- A safety scanner hangs upside down in a carrier's floor plate and looks out beneath it. This part sets its height.
- Datum: the floor plate's top face and the scanner's axis.
- Floor plate: 10 mm thick, with a 65 mm hole.
- Scanner: shoulder 80 x 80, with M4 threads at ±35 in both directions. Its head is 64 across and reaches 32 below the shoulder; its beam leaves 22 below the shoulder.
- A guard under the floor has a pocket whose bottom lies 27 below the datum. Its rim, which the beam must pass over, lies 21 below.
- Neighbours stand 43 from the axis on two opposite sides and 45 on a third.
- Load: the scanner's 0.45 kg, with shocks from rough slabs.

Thickness is the whole question here. The head reaches 32 mm down and the guard's pocket ends at 27, so anything under 5 mm would let the head touch. The beam must also leave between the floor's underside, 10 mm down, and the guard's rim, 21 mm down.

At 6 mm the head ends 1 mm above the pocket's bottom. The beam lies 16 mm down, 6 mm under the floor and 5 mm over the rim.

I laser-cut it from 6 mm 6061 plate, so the sheet itself gives the height and no face needs machining. The outline is 84 mm square, which supports the whole shoulder and stays 1 mm clear of the nearest neighbour. A 65 mm hole matches the floor's, and four 4.5 mm holes let the scanner's screws through.

The part in build123d (millimetres):

```python
"""Scanner spacer. Lifts the scanner, so that its head ends inside the guard's pocket"""

from build123d import *

Z = Vector(0, 0, 1)
SIDES = (-1, 1)
CLEARANCE = {3: 3.4, 4: 4.5, 5: 5.5, 6: 6.6, 8: 9}
SCANNER = (80, 80, 36)
SCAN_HEAD = (64, 32)
SCANNER_LIFT = 6


def at(x, y, z, way=Z, across=None):
    """A place whose z axis points along way; a hole or a screw goes in against it."""
    return Plane((x, y, z), x_dir=across, z_dir=way).location


def four(x, y, z, way=Z):
    return [at(i * x, j * y, z, way) for i in SIDES for j in SIDES]


def back(places, by):
    """The same axes, taken by so much further out."""
    return [p * Pos(0, 0, by) for p in places]


def drill(d, depth, places):
    with Locations(*places):
        Cylinder(d / 2, depth, align=(Align.CENTER, Align.CENTER, Align.MAX), mode=Mode.SUBTRACT)


def clear(m, depth, places):
    drill(CLEARANCE[m], depth, places)


def rod(d, z0, z1, mode=Mode.ADD):
    with Locations((0, 0, (z0 + z1) / 2)):
        Cylinder(d / 2, z1 - z0, mode=mode)


def rounded(plane, size, r, middles=((0, 0),)):
    with BuildSketch(plane) as shape:
        with Locations(*middles):
            RectangleRounded(*size, r) if r else Rectangle(*size)
    return shape.sketch


SCANNER_SHOULDER = four(SCANNER[0] / 2 - 5, SCANNER[1] / 2 - 5, SCANNER[2])

with BuildPart() as plate:
    extrude(rounded(Plane.XY, [v + 4 for v in SCANNER[:2]], 4), SCANNER_LIFT)
    rod(SCAN_HEAD[0] + 1, 0, SCANNER_LIFT, Mode.SUBTRACT)
    clear(4, SCANNER_LIFT, back(SCANNER_SHOULDER, SCANNER_LIFT - SCANNER[2]))

result = plate.part
```
